This part rides up and down in a robot's lift and carries the tool shaft's upper end. Take the shaft axis and the ball nut's seat as zero.

- Shaft: its shoulder is 16 mm up; two bearings 35 × 62 × 14 sit on it, over a 1 mm shim. A cap, 86 mm wide, closes them with four M5 on a 74 circle.
- Ball nut: 100 mm behind, body 47 mm pointing up, flange below, four M6 on 30 × 52.
- Two 16 mm guide rods hang 85 behind and 73 to each side, with M8 threads in their ends.
- Upper buffers, 30 mm wide: 126 behind, 50 to each side. At the top of the stroke their faces are 30 mm up; they must be met 5 mm later.
- Posts stand from 147.5 behind; the hood's inside is 103 to each side.

The screw pushes with 2,600 N; a crash puts 15 kN on the buffers. 300 a year.

The bearings set the thickness: 15 mm of floor, 1 of shim and 2 × 14 of bearing make 44 mm, and the cap lies on top. I mill it from 6061 plate, since it moves with the load and its weight counts against the lift motor.

Shaft and screw must be parallel, or the nut binds. Bearing seat and nut seat are therefore bored in one set-up.

The plan is a wedge. A nose of 44 mm radius leaves 13 mm round the bearings for the cap's M5 threads. Straight flanks run to the rods, with 16 mm from each rod's axis to the outer edge. The back ends at 143 mm, 4.5 short of the posts.

Each rod stands 20 mm deep in a fitted seat, and its M8 screw comes from above with a sunk head. The two rear corners are cut down to 25 mm, which is where the upper buffers must be met. The part is anodised.

The part in FreeCAD (millimetres):

```python
"""Carriage."""

import math

import FreeCAD as App
import Part
from FreeCAD import Vector

UP, DOWN = Vector(0, 0, 1), Vector(0, 0, -1)
PITCH = {3: 0.5, 4: 0.7, 5: 0.8, 6: 1, 8: 1.25, 10: 1.5, 12: 1.75, 16: 2}
CLEAR = {3: 3.4, 4: 4.5, 5: 5.5, 6: 6.6, 8: 9, 10: 11}
LEAD_IN = 0.6
DRILL_POINT = 140


class Holes:
    """A pattern of like holes. They start at `mouths` and run `depth` along `way`."""

    def __init__(self, kind, d, mouths, depth, way=DOWN, head=(0, 0)):
        self.kind = kind  # "drill" (through) or "tap"
        self.d = d
        self.mouths = mouths
        self.depth = depth
        self.way = way
        self.head = head  # counterbore: across, deep

    @property
    def pilot(self):
        """The drill that goes before a tap: diameter, depth."""
        pitch = PITCH[self.d]
        return round(self.d - pitch + 0.01, 1), self.depth + 2.5 * pitch


class Bore:
    """An upright round seat from `mouth` to `floor`. One that fits is H7 and has a lead-in."""

    def __init__(self, d, mouth, floor, at=(0, 0), fit=True):
        self.d = d
        self.mouth = mouth
        self.floor = floor
        self.at = at
        self.fit = fit


def polar(r, degrees, at=(0, 0)):
    return at[0] + r * math.cos(math.radians(degrees)), at[1] + r * math.sin(math.radians(degrees))


def circle_of(pcd, count, start=0, at=(0, 0)):
    return [polar(pcd / 2, start + 360 * k / count, at) for k in range(count)]


def pair(x, y):
    return [(x, -y), (x, y)]


def four(x, y, at=(0, 0)):
    return [(at[0] + u, at[1] + v) for u in (-x, x) for v in (-y, y)]


def on(z, points):
    return [Vector(x, y, z) for x, y in points]


def slope(degrees):
    return math.tan(math.radians(degrees))


STROKE = 400
ROD_X, ROD_Y, ROD_D = 85, 73, 16
RODS = pair(ROD_X, ROD_Y)
SCREW_AT = (100, 0)
NUT_D = 47
NUT_L = 57
NUT_FLANGE_T = 12
NUT_SCREWS = four(15, 26)
B7007 = (35, 62, 14)
SHIM_T = 1  # each shim is chosen so that the cap nips its pair of outer rings by 0.02 to 0.05
BASE_Z = 682
BASE_T = 34
BASE_TOP = BASE_Z + BASE_T
BEARING_CAP_T = 5
CARRIAGE_CAP = (86, 55, 74)
OVERRUN = 5
CRUSH = 10
BUFFER_D = 30
BUFFER_H = 30
BUFFER_BULGE = 4
BUFFERS = pair(126, 50)
CARRIAGE_T, CARRIAGE_R, CARRIAGE_BACK = 44, 44, 143
CARRIAGE_Z = BASE_TOP + BEARING_CAP_T + CRUSH + OVERRUN + NUT_FLANGE_T + STROKE
BRIDGE_Z = CARRIAGE_Z + NUT_L - NUT_FLANGE_T + OVERRUN + CRUSH
BUFFER_STEP_Z = BRIDGE_Z - BUFFER_H - OVERRUN - CARRIAGE_Z
CARRIAGE_SEAT = Bore(B7007[1], CARRIAGE_T, CARRIAGE_T - 2 * B7007[2] - SHIM_T)
CARRIAGE_PASS = Bore(CARRIAGE_CAP[1], CARRIAGE_SEAT.floor, 0, fit=False)
NUT_SEAT = Bore(NUT_D, 0, CARRIAGE_T, SCREW_AT)
CARRIAGE_ROD_SEATS = [Bore(ROD_D, 0, 20, at) for at in RODS]
CARRIAGE_ROD_HOLES = Holes("drill", CLEAR[8], on(CARRIAGE_T, RODS), CARRIAGE_T - 20, head=(15, 9))
CARRIAGE_CAP_TAPS = Holes("tap", 5, on(CARRIAGE_T, circle_of(CARRIAGE_CAP[2], 4, 45)), 13)
NUT_TAPS = Holes("tap", 6, on(0, [(SCREW_AT[0] + x, y) for x, y in NUT_SCREWS]), 17, UP)


def turned(rows):
    """A round piece, from rows of (diameter, z)."""
    points = [Vector(d / 2, 0, z) for d, z in rows]
    section = Part.Face(Part.makePolygon(points + points[:1]))
    return section.revolve(Vector(0, 0, 0), UP, 360)


def rounded(length, width, height, radius, at):
    """A block centred on `at` in plan, with its upright edges rounded."""
    x, y, z = at
    block = Part.makeBox(length, width, height, Vector(x - length / 2, y - width / 2, z))
    return block.makeFillet(radius, [e for e in block.Edges if e.BoundBox.ZLength > height / 2])


def drill(part, *patterns):
    """Cuts patterns of holes. Blind tapped holes end in their pilot drill's point."""
    for holes in patterns:
        top = max(holes.head[0], holes.d)
        rows = [(0, 0.2), (top, 0.2)]
        if holes.head[0]:
            rows += [(top, -holes.head[1]), (holes.d, -holes.head[1])]
        rows.append((holes.d, -holes.depth))
        if holes.kind == "tap":
            d, depth = holes.pilot
            rows += [(d, -holes.depth), (d, -depth), (0, -depth - d / 2 / slope(DRILL_POINT / 2))]
        else:
            rows.append((0, -holes.depth))
        cutter = turned(rows)
        if holes.way == UP:
            cutter.rotate(Vector(0, 0, 0), Vector(1, 0, 0), 180)
        for mouth in holes.mouths:
            part = part.cut(cutter.translated(mouth))
    return part


def bore(part, *seats):
    for seat in seats:
        lead = math.copysign(LEAD_IN, seat.floor - seat.mouth)
        mouth = [(seat.d + 2 * LEAD_IN, seat.mouth), (seat.d, seat.mouth + lead)] if seat.fit else [(seat.d, seat.mouth)]
        cutter = turned([(0, seat.mouth), *mouth, (seat.d, seat.floor), (0, seat.floor)])
        part = part.cut(cutter.translated(Vector(*seat.at, 0)))
    return part


def wedge(nose_r, corners, radius, height):
    """A round nose on the origin, with straight flanks that run to `corners` and their mirror images."""
    x, y = corners[0]
    touch = polar(nose_r, math.degrees(math.atan2(y, x) + math.acos(nose_r / math.hypot(x, y))))
    half = [touch, *corners]
    points = on(0, half + [(x, -y) for x, y in half[::-1]])
    flanks = Part.makePolygon(points)
    nose = Part.Arc(points[-1], Vector(-nose_r, 0, 0), points[0]).toShape()
    body = Part.Face(Part.Wire(flanks.Edges + [nose])).extrude(Vector(0, 0, height))
    uprights = [e for e in body.Edges if e.BoundBox.ZLength > height / 2 and e.CenterOfMass.x > 0]
    return body.makeFillet(radius, uprights)


def buffer_steps():
    """The carriage's two rear corners, which are cut down for the upper buffers."""
    r = BUFFER_D / 2 + BUFFER_BULGE
    return [
        rounded(3 * r, 4 * r, CARRIAGE_T - BUFFER_STEP_Z, r, (x + r / 2, y + math.copysign(r, y), BUFFER_STEP_Z))
        for x, y in BUFFERS
    ]


carriage = wedge(
    CARRIAGE_R, [(ROD_X - 16, ROD_Y + 16), (ROD_X + 16, ROD_Y + 16), (CARRIAGE_BACK, 66)], 8, CARRIAGE_T
)
for step in buffer_steps():
    carriage = carriage.cut(step)
carriage = bore(carriage, CARRIAGE_SEAT, CARRIAGE_PASS, NUT_SEAT, *CARRIAGE_ROD_SEATS)
carriage = drill(carriage, CARRIAGE_ROD_HOLES, CARRIAGE_CAP_TAPS, NUT_TAPS)

result = carriage.removeSplitter()
Part.show(result)
```
